A candy-winding arm hangs from a shoulder joint, and this link carries everything beyond it.

Positions are from the shoulder axis and the link's back face. The elbow axis is parallel, 220 mm along x.

- Shoulder shaft: 12 mm, with a 4 mm wide key, 16 mm long with round ends, 1.6 mm proud. Torque is 10 N m steady, 18 N m at peak.
- A 38 mm cap goes on the front, with three M3 screws on a 13.8 mm radius at 60°, 180° and 300°.
- Elbow: two bearings, 8 x 22 x 7 mm. A gearbox comes from behind, with a 22 mm pilot 2 mm high and four M3 threads on a 15.5 mm radius at 45°.
- A 4 mm sensor passes through, 26 mm from the elbow axis at 165°. A 4 x 2 mm magnet sits in the back at x = 33.5 mm.
- Parked, the elbow end lies edge-on upon a 10 mm rubber pad.
- Moving parts pass 1 mm from both faces.

Sugar dust, daily wiping, 300 a year.

Stiff, light and without pockets for sugar: that points to a plain bar, milled from 6061 plate. Both ends have a 20 mm radius. At the elbow this leaves 1.5 mm outside the counterbores of the gearbox screws; at the shoulder it backs the whole 38 mm cap.

Pilot and bearings are both 22 mm across, so one bore, 16 mm deep, takes them all. A 2 mm lip stops the bearings and brings the thickness to 18 mm. That also gives the parked link a broad edge on its 10 mm pad.

Bending is slight: through the 22 mm bore the section modulus is 4,000 mm³, so even 10 N m gives 2.5 MPa. The key works harder. At 18 N m it presses with 3,000 N on 1.6 x 12 mm, 156 MPa, which 6061-T6 bears. Both bores are cut in one set-up to keep the axes parallel; the keyway is broached after.

The part in FreeCAD (millimetres):

```python
"""Upper link."""

import math
import FreeCAD as App
import Part
from FreeCAD import Vector

Z = Vector(0, 0, 1)
PITCH = {3: 0.5}
CLEAR = {3: 3.4}


def ring_of(r, count, start=0.0, centre=(0, 0)):
    """Points spaced evenly on a circle."""
    turns = [math.radians(start + 360 * k / count) for k in range(count)]
    return [(centre[0] + r * math.cos(a), centre[1] + r * math.sin(a)) for a in turns]


def level(points, z):
    return [Vector(x, y, z) for x, y in points]


UPPER_L = 220
PILOT_H = 2
BEARING_LIP = 2
B608 = {"bore": 8, "outside": 22, "width": 7}
B6001 = {"bore": 12, "outside": 28, "width": 8}
SHOULDER_MOTOR = {"square": 57}  # NEMA 23 face
ELBOW_MOTOR = {"square": 42}  # NEMA 17 face
SHOULDER_PIVOT = {"bearing": B6001, "motor": SHOULDER_MOTOR, "key": 4, "key_out": 1.4 + 0.4}
ELBOW_PIVOT = {"bearing": B608, "motor": ELBOW_MOTOR, "bolt_r": 15.5, "bolt": 3}
SHOULDER_PIVOT["key_out"] = 1.8


def carrier_t(pivot):
    return PILOT_H + 2 * pivot["bearing"]["width"] + BEARING_LIP


UPPER_T = carrier_t(ELBOW_PIVOT)
LINK_R = 20
SENSOR_D, SENSOR_ANGLE, MAGNET = 4, 165, (4, 2)
SHOULDER_CAP = {"screw_r": 13.8}


def pierce(points, way, d, depth):
    """Round holes from each point along a way."""
    return [Part.makeCylinder(d / 2, depth, p, way) for p in points]


def drilled(at, way, d, depth, cut="drill"):
    """Cutters for holes. A blind thread has three pitches of tap drill under it, and a seat has a lead-in."""
    tools = pierce(at, way, d, depth)
    if cut in ("bore", "ream"):
        tools += [Part.makeCone(d / 2 + 0.3, d / 2, 0.3, p, way) for p in at]
    if cut == "tap":
        tools += pierce(at, way, d - PITCH[d], depth + 3 * PITCH[d])
    return tools


def sensor_r(pivot):
    return pivot["motor"]["square"] / 2 + 5


counterbore = {3: (6, 3.5)}


def carrier_holes(pivot, x, sensor_angle):
    """Gearbox pilot, seat for two bearings with its lip, gearbox screws and home sensor."""
    t, bearing = carrier_t(pivot), pivot["bearing"]
    bolts = ring_of(pivot["bolt_r"], 4, 45, (x, 0))
    return (drilled([Vector(x, 0, 0)], Z, bearing["outside"] - 3, t)
            + drilled([Vector(x, 0, 0)], Z, bearing["outside"], t - BEARING_LIP, "bore")
            + drilled(level(bolts, 0), Z, CLEAR[pivot["bolt"]], t)
            + drilled(level(bolts, t), -Z, *counterbore[pivot["bolt"]])
            + drilled(level(ring_of(sensor_r(pivot), 1, sensor_angle, (x, 0)), 0), Z, SENSOR_D + 0.1, t))


def hub_holes(pivot, t, magnet_angle, cap):
    """The keyed bore of a driven link, its home magnet, and the screws of its cap."""
    return (drilled([Vector(0, 0, 0)], Z, pivot["bearing"]["bore"], t, "ream")
            + drilled(level(ring_of(sensor_r(pivot), 1, magnet_angle), 0), Z, MAGNET[0] + 0.1, MAGNET[1])
            + drilled(level(ring_of(cap["screw_r"], 3, 60), t), -Z, 3, 6, "tap"))


def keyway(pivot, t):  # for the key of the gearbox
    return Part.makeBox(pivot["bearing"]["bore"] / 2 + pivot["key_out"], pivot["key"], t,
                        Vector(0, -pivot["key"] / 2, 0))


UPPER_HOLES = (hub_holes(SHOULDER_PIVOT, UPPER_T, 0, SHOULDER_CAP)
               + carrier_holes(ELBOW_PIVOT, UPPER_L, SENSOR_ANGLE))


def link_outline(length):
    """Two round ends and their tangents."""
    root = [Vector(0, LINK_R, 0), Vector(-LINK_R, 0, 0), Vector(0, -LINK_R, 0)]
    tip = [Vector(length, -LINK_R, 0), Vector(length + LINK_R, 0, 0), Vector(length, LINK_R, 0)]
    return Part.Face(Part.Wire([
        Part.Arc(*root).toShape(),
        Part.LineSegment(root[2], tip[0]).toShape(),
        Part.Arc(*tip).toShape(),
        Part.LineSegment(tip[2], root[0]).toShape(),
    ]))


link = link_outline(UPPER_L).extrude(Z * UPPER_T)
for hole in UPPER_HOLES:
    link = link.cut(hole)
link = link.cut(keyway(SHOULDER_PIVOT, UPPER_T))

result = link.removeSplitter()
Part.show(result)
```
